Two columns hold the plates of a small racing drone frame apart at mid-length, and keep them together while arms are changed.

- Gap between the plates: 21 mm.
- At each end an M3 x 10 screw comes through a 3.2 mm hole in a plate 4.76 mm thick, on the column's axis.
- Each screw is tightened to 0.6 N m, which pulls about 1 kN.
- The column stands beside circuit boards and their leads, so it should be slim.
- Used outdoors, in wet grass.
- Quantity: 200 a year.

A screw reaches 10 - 4.76 = 5.24 mm into the column. I tap M3 to 8 mm from both ends, so that it never bottoms, and drill right through at 2.5 mm, which serves both threads.

Five millimetres across leaves a 1 mm wall round the thread. The end face is the tightest place: between its 0.2 mm chamfer and the plate's hole about 8.6 mm² bears, so 1 kN presses on it with 117 MPa. Aluminium 6061-T6 yields at about 250 MPa.

The length is the full 21 mm gap. Turning from 5 mm bar suits such a round piece and needs no tool of its own; anodising protects it outdoors.

CAD program (build123d, mm):

```python
"""Standoff. Tapped M3 from both ends. Its knurl is rolled on the lathe and not drawn"""

from build123d import *

M3 = 3
M3_PITCH = 0.5
LAYER_T, PACKING_T = 8, 5
BAY_H = PACKING_T + 2 * LAYER_T
STANDOFF_D = 5
STANDOFF_CHAMFER = 0.2
STANDOFF_THREAD_L = 8
UP = (Align.CENTER, Align.CENTER, Align.MIN)

with BuildPart() as standoff:
    Cylinder(STANDOFF_D / 2, BAY_H, align=UP)
    chamfer(standoff.edges().filter_by(GeomType.CIRCLE), STANDOFF_CHAMFER)
    Hole((M3 - M3_PITCH) / 2)
    with Locations((0, 0, 0), (0, 0, BAY_H - STANDOFF_THREAD_L)):
        Cylinder(M3 / 2, STANDOFF_THREAD_L, align=UP, mode=Mode.SUBTRACT)

result = standoff.part
```
